The control box of a bench machine stands on a tube. Design one part that serves at both ends of it, bolted to the machine's base plate below and to the box's floor above.

- Tube: stainless, 25 mm outside and 21 mm inside, cut square.
- Base plate and box floor: flat, with M5 threads on a 48 mm circle at quarter turns. In the middle of the box floor's circle the wire's rubber grommet, 18 mm across, stands 2 mm out of the underside.
- An earth wire runs through the tube and must pass both parts without touching a raw tube end.
- The box must be free to turn on the tube while it is being set, then stay put.
- Load: a 40 N push at the box's top, 418 mm above the base plate, plus about 2 N m from its off-centre weight. Together 19 N m.
- Two per machine, so 400 a year.

Since the tube should turn during setting, it sits in a plain round socket and is clamped rather than welded. That makes the whole part a turning job in 6061-T6, with one drilling pattern and one thread.

The socket has a 25.2 mm bore and takes in 34 mm of tube, so 19 N m becomes a side force of roughly 800 N at its ends. The hub is 38 mm across. At its root the bending stress is 19,000 / 4,345 = 4.4 MPa. Its 6.4 mm wall also gives the M6 clamp screw a full diameter of thread.

At the bottom a 4 mm floor stops the tube. The hole through it is 20 mm, smaller than the tube's 21 mm bore, so its lip keeps the wire off the cut end. At the top the same hole clears the 18 mm grommet by 1 mm all round.

The flange is 60 mm across and 8 mm thick. On the 48 mm circle the M5 cap heads clear the hub by 0.75 mm.

The model, in OpenSCAD:

```openscad
// Post flange.

$fn = 96;
eps = 0.01;

CLEAR_5 = 5.5;
POST_D = 25;
POST_FLANGE_D = 60;
POST_FLANGE_T = 8;
POST_HUB_D = 38;
POST_HUB_H = 38;
POST_PCD = 48;
POST_FLOOR = 4;
POST_SCREW_Z = 22;
POST_WAY = 20;
SCREW_D = 6;
SCREW_DEPTH = 8;
CHAMFER = 0.8;

bore = POST_D + 0.2;

module body() {
    rotate_extrude()
        polygon([
            [POST_WAY / 2, 0],
            [POST_FLANGE_D / 2, 0],
            [POST_FLANGE_D / 2, POST_FLANGE_T - CHAMFER],
            [POST_FLANGE_D / 2 - CHAMFER, POST_FLANGE_T],
            [POST_HUB_D / 2, POST_FLANGE_T],
            [POST_HUB_D / 2, POST_HUB_H - CHAMFER],
            [POST_HUB_D / 2 - CHAMFER, POST_HUB_H],
            [bore / 2 + CHAMFER, POST_HUB_H],
            [bore / 2, POST_HUB_H - CHAMFER],
            [bore / 2, POST_FLOOR],
            [POST_WAY / 2, POST_FLOOR]
        ]);
}

module flange_holes() {
    for (a = [45 : 90 : 315])
        rotate([0, 0, a])
            translate([POST_PCD / 2, 0, -eps])
                cylinder(d = CLEAR_5, h = POST_FLANGE_T + 2 * eps);
}

module screw_hole() {
    translate([POST_HUB_D / 2 - SCREW_DEPTH, 0, POST_SCREW_Z])
        rotate([0, 90, 0])
            cylinder(d = SCREW_D, h = SCREW_DEPTH + eps);
}

difference() {
    body();
    flange_holes();
    screw_hole();
}
```
